This is the upper half of a pool robot's body. It closes the suction chamber and carries what sits above. Datum: floor, midway between axles; x across, y rearward, z up, mm.
- Chassis rim, z 90: x ±143.7, y −120.7 to 178, R14; lip 2.7 high, 1.6 inside. Screws from below: (±95, −126.2), (±120, 183.5).
- Basket 188 × 125, centred y −42.5, hangs at z 222; the Ø7 heads of its bail's (carrying handle's) pins reach x ±96.5 at y −87.
- Pump tube Ø77 at (0, 75); grille screws (±34, 109).
- Shell screws (±155; −100, 10, 100), z 146.
- Handle housing screws (±50; −140, −178), z 93.
- Hinge screws (±70; 150, 165), z 185; hinge pegs Ø3 (±63.5 and ±76.5; 157.5).
- Floats 27 × 135 at (±122, 82), z 146.
- Shaft noses Ø19.6 through both sides, y 115, z 68.5.
- Grommet Ø12, front wall, x −119, z 103; it stays below.
- Cable socket, x −144 to −121, y −203 to −162, and the Ø8 cable from it to the grommet; both stay below.
- Side frames from x ±144, top z 132.5; tracks from x ±156, top z 137.
- Brush Ø87 ahead, y −172.5, z 41.5.
- 160 N lift, 0.05 bar suction, chlorinated water.
- 30,000 a year.

So many seats at different heights call for one stepped moulding. I take glass-filled polypropylene, 3 mm thick, for stiffness in pool water. The skirt rises to z 146 for shell and floats. A narrower tower, x ±107, goes on to the deck at z 222, but stops at y 122, which leaves a step at z 185 for the hinges.

Every step narrows upward with 1 to 2° of draft, so the part leaves a stepped core. The lugs for the shell screws stand out sideways, and two slides form them.

In front a hood reaches over the brush to y −198. Its underside is 5 mm above the brush's fins, and four ribs tie it to the wall, since the lifting load enters there.

This half must lift off past shafts and cable, so nothing may close round them. Tongues reach down over the shaft noses, and the grommet's notch is open below. The deck also has two raised pads with pockets.

The model, in CadQuery:

```python
"""Filter well."""

import math
import cadquery as cq

DRAFT, DEEP_DRAFT = 0.6, 1  # on ribs and bosses; on deep walls
WALL = 3  # chassis, filter well and side frames
PILOT = {2.9: 2.3, 3.5: 2.8, 4.2: 3.3}  # holes for thread-forming screws
CLEAR = {2.9: 3.3, 3.5: 3.9, 4.2: 4.6, 3: 3.4, 4: 4.4}
BOSS = {2.9: 6.4, 3.5: 7.6, 4.2: 8.4}
WHEELBASE, AXLE_Z = 293, 68.5
AXLE_Y = WHEELBASE / 2
FRAME_X = 144
GUARD_R = 64
MODULE = 1.5
RING_TEETH = 68
PINION_TEETH = 26
DRIVE_Y = AXLE_Y - MODULE * (RING_TEETH - PINION_TEETH) / 2
SHELL_SCREWS = [(s * 155, y) for s in (1, -1) for y in (-100, 10, 100)]
PUMP_Y = 75
HINGE_X = 70
BRACKET_SCREW_Y, BRACKET_PEGS, BRACKET_PEG_D = (150, 165), [(s * 6.5, 157.5) for s in (1, -1)], 3
RECESS_SCREWS = [(s * 50, y) for s in (1, -1) for y in (-140, -178)]
SLEEVE_AT = (-132.5, -192)
BODY_X, BODY_Y, BODY_R = 143.7, (-120.7, 178), 14
SPLIT_Z = 90
SHOULDER_Z = 146
STEP_Z = 185
DECK_Z = 222
LAP = 3
TOWER_X, TOWER_REAR_Y, HOOD_Y, HOOD_LIP = 107, 122, -198, 4
PAD, PAD_Z, POCKET, POCKET_Z = (44, 99, 31, 81), 236, (52, 89, 42, 70), 216
BODY_SCREWS = [(s * x, y) for s in (1, -1) for x, y in ((95, BODY_Y[0] - 5.5), (120, BODY_Y[1] + 5.5))]
FLOAT_X = 122
FLOAT_PEG_Y = 45
FLOAT_PEG_D = 4.4
FLOAT_Y = 82
BEND_R = 24
BEND_Y = SLEEVE_AT[1] + BEND_R
SOCKET_END = 6
GROMMET_AT = (-119, 103)
GROMMET_D = 12
BASKET_X = 94
BASKET_Y = (-105, 20)
BASKET_DRAFT = 3
BAIL_Y = -87
NOSE_D = 19.6
TUBE_BORE = 71.4
TUBE_WALL = 2.4
GRILLE_SCREWS = [(s * 34, PUMP_Y + 34) for s in (1, -1)]


def lean(height, draft=DRAFT):
    return abs(height) * math.tan(math.radians(draft))


def mirrored(half):
    return [*half, *((-u, *rest) for u, *rest in reversed(half))]


def cone(d, start, end, at=(0, 0), draft=DRAFT):
    """A boss or hole along z, d across at start and narrowing toward end."""
    return cq.Solid.makeCone(d / 2, d / 2 - lean(end - start, draft), abs(end - start),
                             cq.Vector(*at, start), cq.Vector(0, 0, math.copysign(1, end - start)))


def holes(d, start, end, points, plane="XY"):
    return cq.Workplane(plane).workplane(offset=start).pushPoints(points).circle(d / 2).extrude(end - start)


def block(u0, u1, v0, v1, start, end, r=0, draft=DRAFT, plane="XY"):
    """A rectangle with corner radius r at start, narrowing toward end."""
    sections = []
    for level, less in ((start, 0), (end, lean(end - start, draft))):
        section = cq.Sketch().rect(abs(u1 - u0) - 2 * less, abs(v1 - v0) - 2 * less)
        if r:
            section = section.vertices().fillet(r - less)
        sections.append(section.moved(cq.Location(cq.Vector((u0 + u1) / 2, (v0 + v1) / 2, level))))
    return cq.Workplane(plane).placeSketch(*sections).loft(ruled=True)


def outline(points):
    """A polygon; a third number rounds that corner."""
    corners = [cq.Vector(p[0], p[1], 0) for p in points]
    sketch = cq.Sketch().polygon([*corners, corners[0]])
    for p in points:
        if p[2:]:
            sketch = sketch.reset().vertices(cq.selectors.NearestToPointSelector((p[0], p[1], 0))).fillet(p[2])
    return sketch.reset()


def prism(points, start, end, plane="XY"):
    return cq.Workplane(plane).workplane(offset=start).placeSketch(outline(points)).extrude(end - start)


def rib(points, thick, root, draft=DRAFT):
    """A plate of (x, z) corners on the XZ plane, thickest at the height root."""
    sides = [
        cq.Wire.makePolygon([cq.Vector(x, s * (thick / 2 - lean(z - root, draft)), z) for x, z in points], close=True)
        for s in (1, -1)
    ]
    return cq.Solid.makeLoft(sides, True)


ALONG_Y = "XZ"  # sketches in (x, z); its offsets are -y
SOCKET_DEPTH = FRAME_X + SLEEVE_AT[0]


def tub(inset, end):
    """The body's outline at the joint of chassis and well, narrowing toward the height end."""
    return block(inset - BODY_X, BODY_X - inset, BODY_Y[0] + inset, BODY_Y[1] - inset, SPLIT_Z, end, BODY_R - inset, DEEP_DRAFT)


def well_body(inset=0):
    """Skirt, hinge step, tower and the deck's two pads, as one stepped body."""
    front = BODY_Y[0] + inset + lean(SHOULDER_Z - inset - SPLIT_Z, DEEP_DRAFT)
    rear = BODY_Y[1] - inset - lean(SHOULDER_Z - inset - SPLIT_Z, DEEP_DRAFT)
    body = (
        tub(inset, SHOULDER_Z - inset)
        .union(block(inset - TOWER_X, TOWER_X - inset, front, rear, SHOULDER_Z - inset, STEP_Z - inset, 10 - inset, DEEP_DRAFT))
        .union(block(inset - TOWER_X, TOWER_X - inset, front, TOWER_REAR_Y - inset, SHOULDER_Z - inset, DECK_Z - inset, 10 - inset, DEEP_DRAFT))
    )
    for s in (1, -1):
        body = body.union(block(s * (PAD[0] + inset), s * (PAD[1] - inset), PAD[2] + inset, PAD[3] - inset,
                                DECK_Z - inset, PAD_Z - inset, 8 - inset, 2))
        body = body.cut(block(s * (POCKET[0] - inset), s * (POCKET[1] + inset), POCKET[2] - inset, POCKET[3] + inset,
                              PAD_Z, POCKET_Z - inset, 4 + inset, 2))
    return body


def well_mouth():
    """Takes the basket, and lets the heads of the bail's pins pass."""
    mouth = block(-BASKET_X - 0.5, BASKET_X + 0.5, BASKET_Y[0] - 0.5, BASKET_Y[1] + 0.5, DECK_Z, DECK_Z - WALL - 1, 13.5, BASKET_DRAFT)
    return mouth.union(block(-BASKET_X - 3.5, BASKET_X + 3.5, BAIL_Y - 4.7, BAIL_Y + 4.7, DECK_Z, DECK_Z - WALL - 1, 1, BASKET_DRAFT))


def cable_notch():
    """Takes the grommet from below; a tongue on the chassis closes it."""
    (x, z), r = GROMMET_AT, GROMMET_D / 2
    return prism([(x + u, *rest) for u, *rest in mirrored([(r + 0.3, SPLIT_Z), (r - 0.05, z + r, r - 0.1)])],
                 -BODY_Y[0] + 1, -BODY_Y[0] - WALL - 1, ALONG_Y)


def hood_notch():
    """Lets the hood pass the cable socket and the cable, which stay with the chassis."""
    edge, inner, wall = SLEEVE_AT[0] + SOCKET_DEPTH + 0.4, GROMMET_AT[0] + 9, BODY_Y[0] + 0.02
    return prism([(-BODY_X - 1, HOOD_Y - 1), (edge, HOOD_Y - 1), (edge, BEND_Y + SOCKET_END, 10), (inner, wall - 14, 10), (inner, wall),
                  (-BODY_X - 1, wall)], SPLIT_Z - HOOD_LIP, SPLIT_Z + WALL)


def make_filter_well():
    """Closes the suction chamber from above, and carries basket, deck, hinge brackets, floats, shell and the hood over the brush."""
    hood, nose = SPLIT_Z + WALL, NOSE_D / 2 + 0.4
    well = (
        well_body()
        .union(block(-BODY_X, BODY_X, HOOD_Y, BODY_Y[0] + 2 * BODY_R, SPLIT_Z, hood, 6, DEEP_DRAFT))
        .union(block(7 - BODY_X, BODY_X - 7, HOOD_Y, HOOD_Y + 2.2, SPLIT_Z, SPLIT_Z - HOOD_LIP, 0, 2))
    )
    hood_rib = rib([(-1, hood), (BODY_Y[0] - HOOD_Y - 8, hood), (BODY_Y[0] - HOOD_Y - 12, hood + 8), (-1, hood + 17)], 2.2, hood)
    for x in (-80, -30, 30, 80):
        well = well.union(hood_rib.moved(cq.Plane((x, BODY_Y[0], 0), (0, -1, 0), (0, 0, 1)).location))
    for x, y in BODY_SCREWS:
        well = well.union(cone(BOSS[3.5], SPLIT_Z, SPLIT_Z + 13, (x, y)))
        well = well.union(block(x - 1.5, x + 1.5, y, y - math.copysign(7, y), SPLIT_Z, SPLIT_Z + 13))
    well = well.cut(well_body(WALL)).cut(tub(WALL / 2 - 0.1, SPLIT_Z + LAP))
    for at in BODY_SCREWS:
        well = well.cut(cone(PILOT[3.5], SPLIT_Z, SPLIT_Z + 13, at))
    for s in (1, -1):
        well = well.union(block(s * (BODY_X - WALL + 0.1), s * (BODY_X - 0.3), DRIVE_Y - nose, DRIVE_Y + nose,
                                SPLIT_Z + LAP, AXLE_Z + nose / 2))
    well = (
        well.cut(holes(2 * nose, -BODY_X, BODY_X, [(DRIVE_Y, AXLE_Z)], "YZ"))
        .cut(well_mouth())
        .cut(holes(TUBE_BORE + 2 * TUBE_WALL + 3.2, DECK_Z - WALL, DECK_Z, [(0, PUMP_Y)]))
    )
    for at in GRILLE_SCREWS:
        well = well.union(cone(BOSS[3.5], DECK_Z - WALL, DECK_Z - 11, at))
        well = well.cut(holes(PILOT[3.5], DECK_Z - 11, DECK_Z, [at]))
    for x, y in SHELL_SCREWS:
        s = math.copysign(1, x)
        well = well.union(block(s * (BODY_X - 3), x + s * 6, y - 8, y + 8, SHOULDER_Z - WALL, SHOULDER_Z, 0, DEEP_DRAFT))
        for side in (-6.5, 6.5):
            gusset = prism([(s * (BODY_X - 2), GUARD_R + AXLE_Z + 1), (x + s * 2, SHOULDER_Z - WALL), (s * (BODY_X - 2), SHOULDER_Z - WALL)],
                           -y - 9, -y + 9, ALONG_Y)
            well = well.union(gusset.intersect(
                block(y + side - 1.1, y + side + 1.1, SPLIT_Z, SHOULDER_Z, s * (BODY_X - 2), x + s * 2, 0, DRAFT, "YZ")))
        well = well.cut(holes(CLEAR[3.5], SHOULDER_Z - WALL, SHOULDER_Z, [(x, y)]))
    for s in (1, -1):
        for t in (1, -1):
            well = well.union(cone(FLOAT_PEG_D, SHOULDER_Z, SHOULDER_Z + 18, (s * FLOAT_X, FLOAT_Y + t * FLOAT_PEG_Y)))
        well = well.cut(holes(CLEAR[3.5], STEP_Z - WALL, STEP_Z, [(s * HINGE_X, y) for y in BRACKET_SCREW_Y]))
        well = well.cut(holes(BRACKET_PEG_D + 0.1, STEP_Z - WALL, STEP_Z, [(s * HINGE_X + x, y) for x, y in BRACKET_PEGS]))
    return well.cut(holes(CLEAR[3.5], SPLIT_Z, hood, RECESS_SCREWS)).cut(cable_notch()).cut(hood_notch())


result = make_filter_well()
```
